The shaft of a CNC rotary axis carries a chuck in front and a belt pulley behind, holds 13.5 N m, and lets 20 mm bar pass through it. From the housing's rear face, positive towards the chuck, it fits a 40 mm bearing at 7 to 19 mm whose inner ring must slide, another at 77 to 92 mm that it must push backwards, a rubbing seal for a 50 mm shaft at 93 to 101 mm, an M40 x 1.5 lock nut at -13 to 1 mm, a loose spacer ring at 1 to 7 mm that passes the nut's push to the sliding ring, and a 38 mm pulley at -40.5 to -14.5 mm with a 10 x 8 x 22 mm key; a flange with a 50 mm socket bottoms on its front face at 120 mm, held by six M6 screws on a 37 mm circle that enter 12 mm. Work and cutting load it with 450 N at 216.5 mm, coolant reaches the seal, and 800 a year are wanted.

All the seats are round and on one axis, so the spindle is turned from C45 bar. Its highest bending stress is low: 450 N × 126.5 mm on the 39 mm relief behind the shoulder, with a 23 mm bore, gives 11 MPa. C45 also lets me harden just the track where the seal rubs.

The keyway is 5 mm deep in a 38 mm seat and leaves 2.5 mm over the bore. That is why the bore stops at 23 mm.

Diameters fall from the 50 mm neck towards the tail, so bearings, nut and pulley all go on from behind. The front journal is 40.01 mm and grips its ring. The rear one is 39.99 mm, so the nut can move its ring and set the preload. The neck's end at 92 mm pushes the front ring.

Reliefs at shoulder and thread give wheel and tool room to run out. The nose tapers to 46.4 mm to open the seal's lip gently. Its six M6 holes are tapped 14 mm deep.

The part in FreeCAD (millimetres):

```python
"""Spindle."""

import FreeCAD as App
import Part
from FreeCAD import Vector
from math import radians, tan

BEARING_BORE = 40
FRONT_W = 15
FRONT_X = 77
REAR_W = 12
REAR_X = 7
JOURNAL_D = BEARING_BORE + 0.01
REAR_JOURNAL_D = BEARING_BORE - 0.01
SHOULDER_X = FRONT_X + FRONT_W
SPACER_L = 6
CLIP_X = REAR_X + REAR_W
NECK_D, NOSE_X, TAIL_X, SPINDLE_BORE = 50, 120, -41, 23
REGISTER_PLAY = 0.01  # of the ground seats for pulley and flange
SEAL_LEAD_D = 46.4
SEAT_D = 38
KEY_W = 10
KEY_H = 8
KEY_L = 22
KEY_X = -27.5
KEY_SINK = 5
NUT_THREAD = 40
NUT_X = REAR_X - SPACER_L
RELIEF_X, RELIEF_W, RELIEF_D = NUT_X - 2, 3, 37.7
NOSE_PCD, NOSE_SCREWS, NOSE_TAP = 37, 6, 14  # M6
BELT_X = -24
LARGE_FACE = 16
RIM_T = 1.5


def turned(profile):
    """A solid of revolution about z from (diameter, z)."""
    points = [Vector(d / 2, 0, z) for d, z in profile]
    face = Part.Face(Part.makePolygon(points + points[:1]))
    return face.revolve(Vector(0, 0, 0), Vector(0, 0, 1), 360)


def drilled(d, depth, tap=0, tap_depth=0):
    """The room of a blind hole with its drill point, from z = 0 along +z."""
    mouth = [(tap, 0), (tap, tap_depth), (d, tap_depth)] if tap else [(d, 0)]
    return turned([(0, 0), *mouth, (d, depth), (0, depth + d / 2 * tan(radians(20)))])


def slot(x, z, length, width):
    """A slot face along z, centred on (x, 0, z) and square to x."""
    r = width / 2
    low, high = z - length / 2 + r, z + length / 2 - r
    a, b = Vector(x, -r, low), Vector(x, -r, high)
    c, d = Vector(x, r, high), Vector(x, r, low)
    outline = [Part.LineSegment(a, b), Part.Arc(b, Vector(x, 0, high + r), c),
               Part.LineSegment(c, d), Part.Arc(d, Vector(x, 0, low - r), a)]
    return Part.Face(Part.Wire([curve.toShape() for curve in outline]))


SEAT_X, SEAT, NECK = BELT_X + LARGE_FACE / 2 + RIM_T, SEAT_D - REGISTER_PLAY, NECK_D - REGISTER_PLAY
SPINDLE_PROFILE = [(SEAT - 2, TAIL_X), (SEAT, TAIL_X + 1), (SEAT, SEAT_X), (NUT_THREAD, SEAT_X + 1), (NUT_THREAD, RELIEF_X), (RELIEF_D, RELIEF_X),
                   (RELIEF_D, RELIEF_X + RELIEF_W), (BEARING_BORE - 0.6, RELIEF_X + RELIEF_W), (REAR_JOURNAL_D, RELIEF_X + RELIEF_W + 1),
                   (REAR_JOURNAL_D, CLIP_X + 1), (BEARING_BORE - 0.4, CLIP_X + 2), (BEARING_BORE - 0.4, FRONT_X - 2), (JOURNAL_D, FRONT_X - 1),
                   (JOURNAL_D, SHOULDER_X - 2), (BEARING_BORE - 1, SHOULDER_X - 2), (BEARING_BORE - 1, SHOULDER_X),
                   (NECK - 1, SHOULDER_X), (NECK, SHOULDER_X + 0.5), (NECK, NOSE_X - 4), (SEAL_LEAD_D, NOSE_X)]

spindle = turned(SPINDLE_PROFILE + [(SPINDLE_BORE + 2, NOSE_X), (SPINDLE_BORE, NOSE_X - 1), (SPINDLE_BORE, TAIL_X + 1.7), (SPINDLE_BORE + 2, TAIL_X)])

keyway = slot(SEAT_D / 2 - KEY_SINK, KEY_X, KEY_L, KEY_W).extrude(Vector(KEY_H, 0, 0))
spindle = spindle.cut(keyway)

hole = drilled(5, NOSE_TAP + 3, 6, NOSE_TAP)
hole.Placement = App.Placement(Vector(NOSE_PCD / 2, 0, NOSE_X), App.Rotation(Vector(1, 0, 0), 180))
for i in range(NOSE_SCREWS):
    spindle = spindle.cut(hole.rotated(Vector(0, 0, 0), Vector(0, 0, 1), i * 360 / NOSE_SCREWS))

result = spindle
Part.show(result)
```
